Under each end of a folding table's top, a part must carry the pivot of one leg. Datums: the top's hinge edge, its underside and its middle line.

- The top is solid wood, 17 mm thick and 368 mm wide, with its grain along its length. Between dry and damp seasons that width changes by up to 1.5% in all.
- The pivot axis is 35 mm from the hinge edge and 17.5 mm below the underside. An 8 mm sleeve turns there and reaches 14 mm into this part; a bolt with an 18 mm washer closes it from outside.
- The leg, with its spacer, ends 216 mm from the middle line.
- A second bolt, 323 mm from the hinge edge, has an 18 mm washer and stands 3 mm into this part's space.

Folded, the legs reach 35 mm below the underside; this part shouldn't stand lower. One pivot may take 140 N. Yearly need: 4,800.

A bar across the grain carries the pivot and helps to keep the panel flat, but it must not stop the panel moving. It is sawn from moulded 35 x 16 mm oak, 292 mm long. It starts 14 mm from the hinge edge and ends at 306 mm, 8 mm short of the second bolt's washer.

Three screws hold it, 80 mm apart. The middle one has a 4 mm hole and fixes the position. The outer two have 5 mm holes under washers, which give a 3.5 mm screw 0.75 mm each way; 80 mm of oak at 1.5% needs 0.6 mm each way.

The bar is 35 mm high, so the screws sit in 10 mm counterbores that leave 11.5 mm of wood under the washer. A 25 mm screw then goes 12.7 mm into the 17 mm top and can't break through. The pivot hole is 8.2 mm, at mid-height and 21 mm from the end.

The part in CadQuery (millimetres):

```python
"""Cleat. Screwed fast in the middle, and through wide holes further out so that the top can swell.

Drawn upside down: z = 0 lies against the top's underside, and z points down from the table.
x = 0 is the bar's middle, 160 mm from the hinge edge, which lies towards -x.
y = 0 is the middle of its thickness, 224 mm from the top's middle line.
"""

import cadquery as cq

LEG_W = 35
LEG_T = 16
LEG_ROUND = 3
PIVOT_DOWN = 35
CLEAT_DOWN = 14
CLEAT_L = 292  # ends short of the second bolt
CLEAT_PITCH, CLEAT_SEAT, CLEAT_SLIP = 80, 11.5, 1  # screw spacing, wood under the washer, more play in the outer holes
PAN_SCREW_CLEAR, PAN_SCREW_BORE = 4, 10  # middle screw's hole, and the counterbores
SLEEVE_HOLE = 8.2
AXIS_H = LEG_W / 2
CLEAT_MID = CLEAT_DOWN + CLEAT_L / 2
CLEAT_HOLES = [(k * CLEAT_PITCH, PAN_SCREW_CLEAR + abs(k) * CLEAT_SLIP) for k in (-1, 0, 1)]


def bar(width, height, radius, length):
    """Moulded stock, lying along x on z = 0."""
    return (
        cq.Workplane("XY")
        .box(length, width, height, centered=(True, True, False))
        .edges("|X")
        .fillet(radius)
    )


cleat = bar(LEG_T, LEG_W, LEG_ROUND, CLEAT_L)
for x, d in CLEAT_HOLES:
    cleat = (
        cleat.copyWorkplane(cq.Workplane("XY", origin=(x, 0, LEG_W)))
        .cboreHole(d, PAN_SCREW_BORE, LEG_W - CLEAT_SEAT)
    )

sleeve_hole = (
    cq.Workplane("XZ", origin=(PIVOT_DOWN - CLEAT_MID, 0, AXIS_H))
    .circle(SLEEVE_HOLE / 2)
    .extrude(LEG_T, both=True)
)
cleat = cleat.cut(sleeve_hole)

result = cleat
```
